Splashes and wet cloths reach the front of an industrial touch display. This piece closes the gap between the steel front and the glass behind it.

- Datum: the common centre of window and glass.
- Window in the steel: 704 x 398.5 mm, corner radius 2 mm.
- Glass: 726 x 420 mm, free to sit 0.5 mm off centre sideways.
- The glass is 3 mm thick and has soft closed-cell foam strips on its back, 3 mm thick and 7 mm wide. The display module behind them is fixed 7.0 mm from the steel. Nothing hard holds the glass between the two; the gap between steel and glass is to be 2.0 mm.
- It must not show in the window or stick out past the glass.
- It must stay pressed when someone leans on the middle of the glass with 100 N.
- It also holds the glass to the steel during assembly.
- 5 to 40 °C indoors; 1,000 a year.

A soft closed-cell foam with adhesive on both faces suits this gap. I take the same 3 mm stock as for the strips behind the glass, and the same width, so that both give alike. They share the 4 mm that the glass leaves, and each is squeezed by a third, to 2 mm. A firmer foam on one face only would shift the glass.

The loop is 7 mm wide with an opening of 706 x 400.5 mm. It starts 1 mm outside the window's edge, out of sight. Its outside, 720 x 414.5 mm, stays 3 mm inside the glass's side edges and 2.75 mm inside the top and bottom.

The foam presses at about 30 kPa when fitted. On 15,700 mm² that makes 470 N, so 100 N on the middle of the glass doesn't free it.

It is one closed loop, since every butt joint would be a possible leak. A steel-rule die cuts it in one stroke, with corner radii of 1 mm.

The part in FreeCAD (millimetres):

```python
"""Front seal."""

import FreeCAD as App
import Part
from FreeCAD import Vector

WINDOW = (704, 398.5)
FOAM_T = 3
FOAM_W = 7
SEAL_OPENING = (WINDOW[0] + 2, WINDOW[1] + 2)
DIE_R = 1


def rounded_plate(length, width):
    plate = Part.makeBox(length, width, FOAM_T, Vector(-length / 2, -width / 2, 0))
    upright = [e for e in plate.Edges if abs(e.tangentAt(e.FirstParameter).z) > 0.99]
    return plate.makeFillet(DIE_R, upright)


opening = rounded_plate(*SEAL_OPENING)

seal = rounded_plate(
    SEAL_OPENING[0] + 2 * FOAM_W, SEAL_OPENING[1] + 2 * FOAM_W
).cut(opening)

result = seal
Part.show(result)
```
